- One of two handed supports that carry the hinges of a toggle clamp. This one stands on the −y side.
- Datum: bracket's front edge x = 0, its underside z = 0, clamp's middle plane y = 0 (mm).
- Stands on the bracket's floor at z = 2.66. The bracket's wall is at y = −15.84, with an inside corner radius of 1.4.
- M4 screws at x = 4 and 20, y = −11.5.
- Lever hinge at (10, 14.5): a 4 mm rivet turns in this part. At lock it pulls up with 817 N.
- Arm hinge at (19.5, 25.5): a 4 mm rivet sits fast in this part and presses down with up to 640 N.
- A spacer ends at y = −2.1; the lever moves beyond y = −4.15.
- In the same layer, the link's eye (radius 3.2) comes to (10.5, 25.5) at lock.
- 6,000 a year, indoors.

Two hinges and a screwed foot suggest an angle folded from one sheet. The layer between spacer and lever is 2.05 mm, so 1.9 mm strip fits with 0.15 mm to spare. It is annealed SAE 1022, listed as S235, blanked and folded soft, then carbonitrided for wear in the lever's hole and zinc plated.

The lever hole is reamed to 4.1 mm to run, the arm hole to 4.0 mm to grip. Both are made in a jig after folding, to hold their centres.

The lever pulls up, under the sloping front edge, so that edge swells to a 4.2 mm radius round its hole. This leaves 2.15 mm of metal: 817 / (2 × 2.15 × 1.9) = 100 MPa of shear. Above it the edge is hollowed and passes the link's eye with about 0.2 mm. The arm's eye has a 3.7 mm radius.

The foot reaches 15.5 mm from the middle. A bevel under its outer edge makes room for the bracket's inside corner, whose curve starts at 15.84 − 1.4 = 14.44 mm. A 0.8 mm bevel would start only at 14.7 mm, where the curve has risen 0.02 mm, so the foot would ride on it and not sit flat. The bevel is therefore 1.1 mm: it starts at 15.5 − 1.1 = 14.4 mm, where the floor is still flat, and leaves the foot's edge 0.8 mm thick.

The part in build123d (millimetres):

```python
"""Near base."""

from math import acos, atan2, cos, degrees, dist, radians, sin, sqrt
from build123d import *

LEVER_PIVOT = (10, 14.5)
ARM_PIVOT = (19.5, 25.5)
SHEET = 1.9  # 14 gauge
RIVET_SEAT, PIN_HOLE = 4, 4.1  # reamed: each rivet is driven tight into its two outer plates and runs only in the inner ones
INNER_Y = 2.1  # inner faces of the base halves and of the link
OUTER_Y = INNER_Y + SHEET
BRACKET_T = 2.66
MOUNT_X, MOUNT_PITCH, MOUNT_SPAN = 4, 16, 23
MOUNT_HOLE = 4.4  # for M4 screws, with their nuts under the floor
BASE_L, BASE_HALF_W, BASE_BEND_R = 24, 15.5, 1.6
FOOT_BEVEL = 1.1  # clears the inside of the bracket's bend
BASE_FRONT_H = 8.5
BASE_WAIST = (11, 20.6)  # the front edge is hollowed here for the link's eye
BASE_EYE_R = 3.7
BASE_LAND_R, BASE_BLEND_R = 4.2, 10  # the front edge swells 0.8 behind the lever's heel, to leave over one thickness of metal beside its rivet
FOOT_CORNER_R = 1.5


def polar(start, length, angle):
    return start[0] + length * cos(radians(angle)), start[1] + length * sin(radians(angle))


def heading(a, b):
    return degrees(atan2(b[1] - a[1], b[0] - a[0]))


def knee(a, from_a, b, from_b, side):
    """The point at these distances from a and b, left (1) or right (-1) of the line from a to b."""
    span = dist(a, b)
    return polar(a, from_a, heading(a, b) + side * degrees(acos((from_a**2 + span**2 - from_b**2) / (2 * from_a * span))))


def tangent_point(point, centre, radius, side):
    return knee(point, sqrt(dist(point, centre) ** 2 - radius**2), centre, radius, side)


MOUNT_HOLES = [(MOUNT_X + i * MOUNT_PITCH, side * MOUNT_SPAN / 2) for side in (-1, 1) for i in (0, 1)]
BASE_TOP = ARM_PIVOT[1] + BASE_EYE_R
BASE_RUN = [BASE_TOP - BRACKET_T - SHEET - BASE_BEND_R, (90, BASE_BEND_R), BASE_HALF_W - OUTER_Y - BASE_BEND_R]


def strip_section(plane, start, direction, run, thickness):
    """The edge view of a bent strip, whose centre line leaves start in that direction; a positive bend turns left."""
    with BuildSketch() as section:
        with BuildLine():
            ends = []
            for side in (1, -1):
                way, point = direction, polar(start, side * thickness / 2, direction + 90)
                ends.append(point)
                for step in run:
                    if isinstance(step, tuple):
                        angle, radius = step
                        turn = 1 if angle > 0 else -1
                        radius += thickness * (side != turn)
                        centre = polar(point, radius, way + 90 * turn)
                        middle, to = (polar(centre, radius, way - 90 * turn + angle * share) for share in (0.5, 1))
                        ThreePointArc(point, middle, to)
                        way += angle
                    else:
                        to = polar(point, step, way)
                        Line(point, to)
                    point = to
                ends.append(point)
            Line(ends[0], ends[2])
            Line(ends[1], ends[3])
        make_face()
    return plane * section.sketch


def base_side():
    """The outline of a base half's upright, in (x, z) from the bracket's mounting face."""
    corner, heel = (0, BASE_FRONT_H), (BASE_L, BASE_FRONT_H)
    front, back = tangent_point(BASE_WAIST, ARM_PIVOT, BASE_EYE_R, 1), tangent_point(heel, ARM_PIVOT, BASE_EYE_R, -1)
    land_start, land_end = tangent_point(corner, LEVER_PIVOT, BASE_LAND_R, 1), tangent_point(BASE_WAIST, LEVER_PIVOT, BASE_LAND_R, -1)
    with BuildSketch() as side:
        with BuildLine():
            Polyline(land_start, corner, (0, BRACKET_T), (BASE_L, BRACKET_T), heel, back)
            ThreePointArc(back, polar(ARM_PIVOT, BASE_EYE_R, 60), front)
            Polyline(front, BASE_WAIST, land_end)
            RadiusArc(land_start, land_end, BASE_LAND_R)
        make_face()
        fillet(side.vertices().sort_by_distance(BASE_WAIST)[0], BASE_BLEND_R)
        fillet(side.vertices().sort_by_distance(corner)[0], FOOT_CORNER_R)
    return side.sketch


def make_far_base():
    with BuildPart() as base:
        extrude(Plane.XZ * base_side(), 2 * BASE_HALF_W, both=True)
        angle = strip_section(Plane.YZ, (INNER_Y + SHEET / 2, BASE_TOP), -90, BASE_RUN, SHEET)
        extrude(angle, 2 * BASE_L, both=True, mode=Mode.INTERSECT)
        fillet(base.edges().filter_by(Axis.Z).group_by(Axis.Y)[-1], FOOT_CORNER_R)
        with BuildSketch(Plane.YZ):
            Polygon((BASE_HALF_W - FOOT_BEVEL, BRACKET_T), (BASE_HALF_W, BRACKET_T), (BASE_HALF_W, BRACKET_T + FOOT_BEVEL), align=None)
        extrude(amount=BASE_L, mode=Mode.SUBTRACT)
        with BuildSketch(Plane.XY.offset(BRACKET_T)):
            with Locations(*MOUNT_HOLES[2:]):
                Circle(MOUNT_HOLE / 2)
        extrude(amount=SHEET, mode=Mode.SUBTRACT)
        with BuildSketch(Plane.XZ):
            with Locations(LEVER_PIVOT):
                Circle(PIN_HOLE / 2)
            with Locations(ARM_PIVOT):
                Circle(RIVET_SEAT / 2)
        extrude(amount=-OUTER_Y, mode=Mode.SUBTRACT)
    return base.part


far = make_far_base()
with BuildPart() as base:
    mirror(far, Plane.XZ)

result = base.part
```
